Our robot's satellite antenna sits at the very top, on a plate that you're to design. Datum: the antenna's axis, x forward, y left.

The antenna weighs 280 g. Its foot is 72 mm across, with four M4 threads on a 60 mm circle at 45°. Its lead leaves at the side, above the plate. Underneath, four struts end in flat heads 10 mm wide, which run in y from 95 to 134 mm on each side, at x = -20 and x = 38. Each has M4 threads at y = ±101 and ±111.

Some teams add two more antennas to get a heading. They should stand at least 350 mm apart, each with a plug of up to 22 mm through the middle and four 8 mm fixings on a 64 mm circle.

It's the highest piece of a machine that must balance, so keep it light. A running step shakes it with 2.24 g. We make 20.

The antenna presses with only 0.28 x 9.81 x 2.24 = 6 N, so the plate can be thin: 3 mm of 6061, laser-cut, with the fine holes drilled in a jig.

The extra antennas set the length. Their seats lie at y = ±190, so 380 mm apart, each with a 24 mm hole for the plug and four 9 mm holes on 64 mm. Holes of 8 mm would leave the four 8 mm fixings no play. Round ends of 55 mm radius follow those seats, which makes the plate 490 x 110 mm.

Between the seats I cut away what carries nothing. Two windows of 64 x 50 mm start 41 mm from the middle, just outside the antenna's foot. Two narrower ones, 26 x 54 mm, pass between the strut heads.

The eight strut screws are countersunk; their heads are 2.5 mm deep, which 3 mm of plate just holds. The antenna's four screws come from below through 4.5 mm holes, round an 18 mm hole in the middle.

The part in build123d (millimetres):

```python
"""Mast plate, drawn in the robot's frame: z counts from the hip axis, the plate's underside lies at z = 872 and the antenna's axis at x = -3."""

import math
from typing import NamedTuple
from build123d import *

CUT = Mode.SUBTRACT
UPWARD = (Align.CENTER, Align.CENTER, Align.MIN)
DOWNWARD = (Align.CENTER, Align.CENTER, Align.MAX)
SHOULDER_X = 6
CLEARANCE = {3: 3.4, 4: 4.5, 5: 5.5, 6: 6.6}
CAP, BUTTON, FLAT = "ISO4762", "ISO7380", "ISO10642"
HEADS = {
    CAP: {3: (5.5, 3), 4: (7, 4), 5: (8.5, 5), 6: (10, 6)},
    BUTTON: {3: (5.7, 1.65), 4: (7.6, 2.2), 5: (9.5, 2.75), 6: (10.5, 3.3)},
    FLAT: {3: (6.72, 1.86), 4: (8.96, 2.48), 5: (11.2, 3.1)},
}


class Bolts(NamedTuple):
    """A set of like screws. Each seat lies under a head, its z away from the shank; the thread begins at grip."""

    kind: str
    d: float
    length: float
    grip: float
    seats: tuple

    def at(self, place):
        return self._replace(seats=tuple(place * seat for seat in self.seats))

    def only(self, *numbers):
        return self._replace(seats=tuple(self.seats[k] for k in numbers))


def frame(origin, z, x=None):
    return Location(Plane(origin, x_dir=x or ((1, 0, 0) if z[0] == 0 else (0, 0, 1)), z_dir=z))


PZ = (0, 0, 1)
NZ = (0, 0, -1)


def seats(way, *points):
    return tuple(frame(point, way) for point in points)


def polar(radius, angle):
    return radius * math.cos(math.radians(angle)), radius * math.sin(math.radians(angle))


def circle_of(count, diameter, z, way, first=None):
    first = 180 / count if first is None else first
    return seats(way, *((*polar(diameter / 2, first + k * 360 / count), z) for k in range(count)))


def both(*values):
    return [sign * value for value in values for sign in (-1, 1)]


MAST_X, MAST_Z, MAST_T, MAST = -3, 872, 3, (110, 490)
STRUT_X = [SHOULDER_X + x for x in both(29)]
STRUT_Y = (102, 126)
MAST_BOLTS = Bolts(FLAT, 4, 12, MAST_T, seats(PZ, (0, -STRUT_Y[1] + 15, MAST_Z + MAST_T), (0, -STRUT_Y[1] + 25, MAST_Z + MAST_T)))
ANTENNA_AT = Pos(MAST_X, 0, MAST_Z + MAST_T)
ANTENNA_BOLTS = Bolts(BUTTON, 4, 12, MAST_T, circle_of(4, 60, -MAST_T, NZ))


def level(z):
    return Plane.XY.offset(z)


def closed_face(runs):
    """A face from corners, each one point, two (a chamfer) or three (an arc), joined by straight lines."""
    edges = []
    for run, following in zip(runs, runs[1:] + runs[:1]):
        if len(run) > 1:
            edges.append(Edge.make_three_point_arc(*run) if len(run) == 3 else Edge.make_line(*run))
        if (following[0] - run[-1]).length > 1e-6:
            edges.append(Edge.make_line(run[-1], following[0]))
    face = Face(Wire(edges))
    return face if face.normal_at().Z > 0 else -face


def outline(*corners, mode=Mode.ADD, bevel=False):
    """A polygon of (u, v) or (u, v, radius); with bevel the third number is a chamfer."""
    points, runs = [Vector(*corner[:2]) for corner in corners], []
    for k, (point, corner) in enumerate(zip(points, corners)):
        size = corner[2] if len(corner) > 2 else 0
        back, on = (points[k - 1] - point).normalized(), (points[(k + 1) % len(points)] - point).normalized()
        half = math.radians(back.get_angle(on)) / 2
        if not size:
            runs.append([point])
        elif bevel:
            runs.append([point + back * size, point + on * size])
        else:
            leg = size / math.tan(half)
            runs.append([point + back * leg, point + (back + on).normalized() * (size / math.sin(half) - size), point + on * leg])
    add(closed_face(runs), mode=mode)


def window(u0, u1, v0, v1, radius=0, mode=Mode.ADD):
    outline((u0, v0, radius), (u1, v0, radius), (u1, v1, radius), (u0, v1, radius), mode=mode)


def post(places, diameter, z0, z1, mode=Mode.ADD):
    """A round boss, or with CUT a hole, from z0 to z1 along each place's z."""
    with Locations(*(place * Pos(0, 0, min(z0, z1)) for place in (places if isinstance(places, (list, tuple)) else [places]))):
        Cylinder(diameter / 2, abs(z1 - z0), align=UPWARD, mode=mode)


def clear(bolts, sink=0):
    """Clearance holes; a counterbore of depth sink over the seats, or the countersinks."""
    head, height = HEADS[bolts.kind][bolts.d]
    post(bolts.seats, CLEARANCE[bolts.d], 0, -bolts.grip, CUT)
    if sink:
        post(bolts.seats, math.ceil(head * 2 + 0.8) / 2, 0, sink, CUT)
    if bolts.kind == FLAT:
        with Locations(*bolts.seats):
            Cone(bolts.d / 2, head / 2, height, align=DOWNWARD, mode=CUT)


def mirrored(place):
    """The place on the left of a piece that is symmetric about its own XZ plane, or is mirrored in it."""
    plane = Plane(place)
    return Location(Plane(*((v.X, -v.Y, v.Z) for v in (plane.origin, plane.x_dir, plane.z_dir))))


def either_side(bolts):
    return bolts._replace(seats=bolts.seats + tuple(mirrored(seat) for seat in bolts.seats))


width, length = MAST
with BuildPart() as plate:
    with BuildSketch(level(MAST_Z)):
        with Locations((MAST_X, 0)):
            SlotOverall(length, width, rotation=90)
        for y in both((length - width) / 2):  # seats for two more antennas
            with Locations((MAST_X, y)):
                Circle(12, mode=CUT)
                with PolarLocations(32, 4, 45):
                    Circle(4.5, mode=CUT)  # clears an 8 mm fixing
        for y in both(66):
            window(MAST_X - 32, MAST_X + 32, y - 25, y + 25, 10, CUT)
        for y in both(128):
            window(MAST_X - 13, MAST_X + 13, y - 27, y + 27, 10, CUT)
    extrude(amount=MAST_T)
    post(ANTENNA_AT, 18, 0, -MAST_T, CUT)
    clear(ANTENNA_BOLTS.at(ANTENNA_AT))
    for x in STRUT_X:
        clear(either_side(MAST_BOLTS.at(Pos(x, 0, 0))))

result = plate.part
```
